An electrical cabinet on a mobile machine needs its front, roof and back. The inner wall exists: a 2.66 mm plate standing on the deck. Measured from its lower front corner, its outline rises 380 mm, climbs back at 10 degrees to 449 mm high at 390 mm, falls at 45 degrees to 402 mm high at 437 mm, and drops to the deck. Your part follows that outline and is welded to the wall's outer face. The door's inner face lies 189.7 mm out from there. The door weighs about 4 kg, clears the deck by 3 mm and hangs on two weld-on hinges on the back, 70 and 325 mm above the deck. All the electrics sit on the wall. Dust and the odd splash must stay out from above. We make 300 a year, on a 1,250 mm press brake.

Front, roof and back could be three sheets, but then two seams would lie on top, where splashes land. One strip 189.7 mm wide, folded three times, has none. It reaches from the wall's face to the door's and leaves no gap to fill.

From back to front the bends are 45, 55 and 80 degrees, each with an inside radius of one thickness, so the strip follows the wall's outline on its outer side. The blank is about 1.24 m long, but every bend is only 190 mm, which the brake takes easily.

I choose DC01 at 1.9 mm. It folds cleanly at that radius, and it gives the hinge welds more metal than thin cover sheet would under the 4 kg door. The back is held by the wall's weld along one edge only, so its outer edge, where the door hangs, has to be stiff by itself. A bare sheet edge isn't: the door's 39 N act 220 mm from the hinges, which stand 255 mm apart, so the lower one is pushed across the sheet with 34 N. Taken as a strip 200 mm high and 184 mm long, the bare back gives about 3 mm there, and the door's front end drops about 5 mm where it has 3. So a 12 x 5 mm flat is welded on edge inside the back along its outer edge, up to the first bend. It stands on a foot of 30 x 20 x 5 mm, which an M6 x 12 screw holds to the deck. Held at both ends, 400 mm apart, the flat gives 34 x 70² x 330² / (3 x 210,000 x 720 x 400) = 0.1 mm at the lower hinge, and the door's front end drops about 0.2 mm. The flat is no deeper because the rearmost circuit board on the wall ends 16 mm from the back, and has to go in through the door.

I ask the deck's designer for an M6 thread under the foot, 425 mm behind the cabinet's front and 18 mm in from the door's inner face, and for its mirror image under the right-hand cabinet. The foot's is the only hole, since the hinges are welded on and the electrics sit on the wall.

The part in CadQuery (millimetres):

```python
"""Left cabinet shell. Its front looks to -x, the door lies toward -y, and z points up.
The wall's lower front corner, on its outer face, is at (-331, -167.66, 275)."""

import math
import cadquery as cq

GA14 = 1.9
GA12 = 2.66
CLEAR = {3: 3.4, 4: 4.5, 5: 5.5, 6: 6.6, 8: 9.0, 10: 11.0}
HALF_WIDTH = 360
DECK_TOP = 275
SLOPE = 10
SEAM_X = -331
SEAM_Z = 655
VALLEY_Y = 165
CABINET_PEAK = 59
CABINET_REAR = 106
FLAT_DEPTH, FLAT_T, FLAT_HEIGHT = 12, 5, 400  # stiffens the back's outer edge, from the deck to the first bend
FOOT_WIDTH, FOOT_LENGTH, FOOT_SCREW = 20, 30, 18  # the flat's foot; its M6 screw is measured from the door's face
WALL_FACE, DOOR_FACE = VALLEY_Y + GA12, HALF_WIDTH - GA12


def roof(x):
    """Height of the cabinet's sloping roof at x."""
    return SEAM_Z + (x - SEAM_X) * math.tan(math.radians(SLOPE))


def cabinet_corners(rear, foot):
    return [(rear, foot), (rear, roof(CABINET_PEAK) - (rear - CABINET_PEAK)), (CABINET_PEAK, roof(CABINET_PEAK)), (SEAM_X, SEAM_Z), (SEAM_X, foot)]


# every bend has an inside radius of one thickness
outer = (
    cq.Workplane("XZ", origin=(0, -WALL_FACE, 0))
    .polyline(cabinet_corners(CABINET_REAR, DECK_TOP))
    .close()
    .extrude(DOOR_FACE - WALL_FACE)
    .edges("|Y")
    .edges("not <Z")
    .fillet(2 * GA14)
)
cavity = (
    cq.Workplane("XZ", origin=(0, -WALL_FACE, 0))
    .polyline(cabinet_corners(CABINET_REAR, DECK_TOP - 10))  # runs out below the open bottom
    .close()
    .offset2D(-GA14, "intersection")
    .extrude(DOOR_FACE - WALL_FACE)
    .edges("|Y")
    .edges("not <Z")
    .fillet(GA14)
)

inside = CABINET_REAR - GA14
flat = cq.Workplane("XY", origin=(inside - FLAT_DEPTH, -DOOR_FACE, DECK_TOP)).box(
    FLAT_DEPTH, FLAT_T, FLAT_HEIGHT, centered=False
)
foot = cq.Workplane("XY", origin=(inside - FOOT_WIDTH, -DOOR_FACE, DECK_TOP)).box(
    FOOT_WIDTH, FOOT_LENGTH, FLAT_T, centered=False
)
foot_hole = (
    cq.Workplane("XY", origin=(inside - FOOT_WIDTH / 2, -(DOOR_FACE - FOOT_SCREW), DECK_TOP))
    .circle(CLEAR[6] / 2)
    .extrude(FLAT_T)
)

result = outer.cut(cavity).union(flat).union(foot).cut(foot_hole)
```
